This side wall of a robot's turret carries the shoulder motor. Positions are from the shoulder axis and the wall's inner face.

- Outside: a gearhead 42 mm across with a 25 mm pilot 2 mm high. Its four M3 threads lie above, below, ahead and behind on a 35 mm circle. Holding torque is 6.6 N m.
- Inside: the arm's plate swings 2 mm from the inner face.
- Foot: a floor 75 mm below the axis. It has M4 screws 20 mm ahead and behind, and 4 mm dowels standing 7 mm proud, 8 mm ahead and behind. All lie 4 mm from the inner face.
- A cross block meets the inner face, with M4 threads 20 mm behind the axis, 24.5 and 34.5 mm below it.
- A 6 mm stop dowel stands 22.4 mm ahead and 7.8 mm below. It takes 390 N, 4 mm from the inner face.
- A sheet guard lies 27.5 mm ahead, with M3 screws 34.5 and 56.5 mm below, 4 mm from the inner face.
- Dry indoor use, 300 a year.

The foot settles the thickness. M4 screws and 4 mm dowels enter the edge on a line 4 mm from the inner face, so an 8 mm wall leaves 2 mm of metal on each side of them.

The arm passes 2 mm away, and an M3 cap head is 3 mm high. The gearhead's screws therefore sit in counterbores 3.4 mm deep, which leave 4.6 mm under the heads.

Two round dowel holes would demand an exact match with the floor. The front one is round and the rear one is a slot, 0.8 mm longer than wide along the line of the dowels. It still keeps the wall square.

The stop dowel is pressed 6 mm deep from the inside. The wall is 55 mm wide, so its front edge meets the guard, and its top corners are cut off by 13 mm.

It is milled from 6061-T6 plate with the 25 mm bore, then stood on edge for the foot's holes. The guard's threads are cut in a jig.

CAD program (build123d, mm):

```python
"""Right cheek, about the shoulder axis: outer face on z = 0, inner face on z = 8; ahead is -x and up is +y."""

import math
from build123d import *

SHOULDER_Y, SHOULDER_Z = -85, 128
UPPER_RANGE = (5, 90)
CLEAR = {2: 2.4, 2.5: 2.9, 3: 3.4, 4: 4.5, 5: 5.5, 6: 6.6}
PITCH = {2: 0.4, 2.5: 0.45, 3: 0.5, 4: 0.7, 5: 0.8}
CBORE = {3: (6, 3.4), 4: (8, 4.4)}  # diameter and depth for a cap screw
LEAD = 0.3
FIT = 0.02
DEEP = {3: 8, 4: 10, 5: 11}
DOWEL = 4
DOWEL_IN = 8
DOWEL_SLOT = 0.8  # of two dowels, one stands in a round hole and one in a slot, which is so much longer than wide along their line
PAN_H = 20
BASE_T = 6
HOUSING_FLOOR = 2
SLEW_H = 15
RING_T = 1
FLOOR_T = 9
CHEEK_T = 8
CHEEK_W = 55
CHEEK_TOP = 27
CHEEK_CUT = 13
CHEEK_BOLTS, CHEEK_DOWELS = 40, 16  # the rear dowel has the slot
BLOCK_Y = -70
BLOCK_T = 10
BLOCK_BOLT_Z = (93.5, 103.5)
OVERRUN = 2  # degrees from the end of the arm's range to its stop
STOP_PIN = 6
STOP_IN = 6
BUFFER_D = 10
LOW_STOP_U = 22
GEAR_PILOT = 25
GEAR_BOLTS = 35
EDGE_LOW = -4
CORNER_R = 5
SHROUD_SCREW_Z = (71.5, 93.5)
BASE_Z = PAN_H + BASE_T
SLEW_Z = BASE_Z + HOUSING_FLOOR
FLOOR_Z = SLEW_Z + SLEW_H + RING_T
FLOOR_TOP = FLOOR_Z + FLOOR_T


def polar(length, angle, start=(0, 0)):
    return start[0] + length * math.cos(math.radians(angle)), start[1] + length * math.sin(math.radians(angle))


def circle_of(diameter, count, first=0):
    return [polar(diameter / 2, first + 360 * k / count) for k in range(count)]


BLOCK_MID = BLOCK_Y + BLOCK_T / 2


def turned(point, angle):
    return tuple(Vector(*point).rotate(Axis.Z, angle))[:2]


def on_turret(point, angle):
    """The turret's (y, z), with -y ahead, of a point on the arm at this angle: u along the arm from the shoulder, v square to it."""
    u, v = turned(point, angle)
    return SHOULDER_Y - u, SHOULDER_Z + v


def overrun(limits):
    return limits[0] - OVERRUN, limits[1] + OVERRUN


UPPER_STOPS = overrun(UPPER_RANGE)
LOW_STOP = on_turret((LOW_STOP_U, EDGE_LOW - BUFFER_D / 2), UPPER_STOPS[0])


def drilled(d, depth, point=140):
    """A blind hole with its drill point, down from z = 0."""
    with BuildPart() as hole:
        with BuildSketch(Plane.XZ):
            Polygon((0, 0), (0, -depth - d / 2 * math.tan(math.radians(90 - point / 2))), (d / 2, -depth), (d / 2, 0), align=None)
        revolve(axis=Axis.Z)
    return hole.part


def tapped(d, depth=None):
    """A blind thread with the core hole that runs on below it."""
    depth = depth or DEEP[d]
    with BuildPart() as hole:
        add(drilled(d - PITCH[d], depth + 2.5 * PITCH[d]))
        Cylinder(d / 2, depth, align=HANG)
    return hole.part


def seat(d, depth):
    """A reamed bore with its lead-in, down from z = 0."""
    with BuildPart() as bore:
        Cylinder(d / 2, depth, align=HANG)
        Cone(d / 2, d / 2 + LEAD, LEAD, align=HANG)
    return bore.part


def dowel_slot(d, depth):
    """It lies along x and holds its dowel by the flanks only; down from z = 0, with a lead-in."""
    with BuildPart() as slot:
        with BuildSketch():
            SlotCenterToCenter(DOWEL_SLOT, d + FIT)
        extrude(amount=-depth)
        with BuildSketch():
            SlotCenterToCenter(DOWEL_SLOT, d + FIT + 2 * LEAD)
        extrude(amount=-LEAD, taper=45)
    return slot.part


def facing(at, way):
    return Location(Plane(at, z_dir=way))


HANG = (Align.CENTER, Align.CENTER, Align.MAX)
DOWN = (0, 0, -1)


def cheek_outline():
    with BuildSketch() as outline:
        with Locations((0, FLOOR_TOP - SHOULDER_Z)):
            Rectangle(CHEEK_W, SHOULDER_Z - FLOOR_TOP + CHEEK_TOP, align=(Align.CENTER, Align.MIN))
        chamfer(outline.vertices().group_by(Axis.Y)[-1], CHEEK_CUT)
        fillet([v for v in outline.vertices() if v.Y > 0], CORNER_R)
    return outline.sketch


def cheek_stop(hand):
    return hand * (SHOULDER_Y - LOW_STOP[0]), LOW_STOP[1] - SHOULDER_Z


hand = -1

foot, mid = FLOOR_TOP - SHOULDER_Z, CHEEK_T / 2
with BuildPart() as cheek:
    extrude(cheek_outline(), amount=CHEEK_T)
    with Locations(facing((0, 0, 0), DOWN)):
        add(seat(GEAR_PILOT, CHEEK_T), mode=Mode.SUBTRACT)
    with Locations((0, 0, CHEEK_T)), Locations(*circle_of(GEAR_BOLTS, 4)):
        CounterBoreHole(CLEAR[3] / 2, CBORE[3][0] / 2, CBORE[3][1])
    with Locations((*cheek_stop(hand), CHEEK_T)):
        Cylinder((STOP_PIN - 0.2) / 2, STOP_IN + 0.5, align=HANG, mode=Mode.SUBTRACT)
        add(seat(STOP_PIN - FIT, STOP_IN), mode=Mode.SUBTRACT)
    with Locations(*[(hand * (SHOULDER_Y - BLOCK_MID), z - SHOULDER_Z) for z in BLOCK_BOLT_Z]):
        Hole(CLEAR[4] / 2)
    with Locations(*[facing((s * CHEEK_BOLTS / 2, foot, mid), (0, -1, 0)) for s in (-1, 1)]):
        add(tapped(4), mode=Mode.SUBTRACT)
    with Locations(facing((hand * CHEEK_DOWELS / 2, foot, mid), (0, -1, 0))):
        add(drilled(DOWEL - 0.2, DOWEL_IN + 1.6), mode=Mode.SUBTRACT)
        add(seat(DOWEL, DOWEL_IN + 1), mode=Mode.SUBTRACT)
    with Locations(Pos(-hand * CHEEK_DOWELS / 2, foot, mid) * Rot(90, 0, 0)):
        add(dowel_slot(DOWEL, DOWEL_IN), mode=Mode.SUBTRACT)
    with Locations(*[facing((hand * CHEEK_W / 2, z - SHOULDER_Z, mid), (hand, 0, 0)) for z in SHROUD_SCREW_Z]):
        add(tapped(3), mode=Mode.SUBTRACT)

result = cheek.part
```
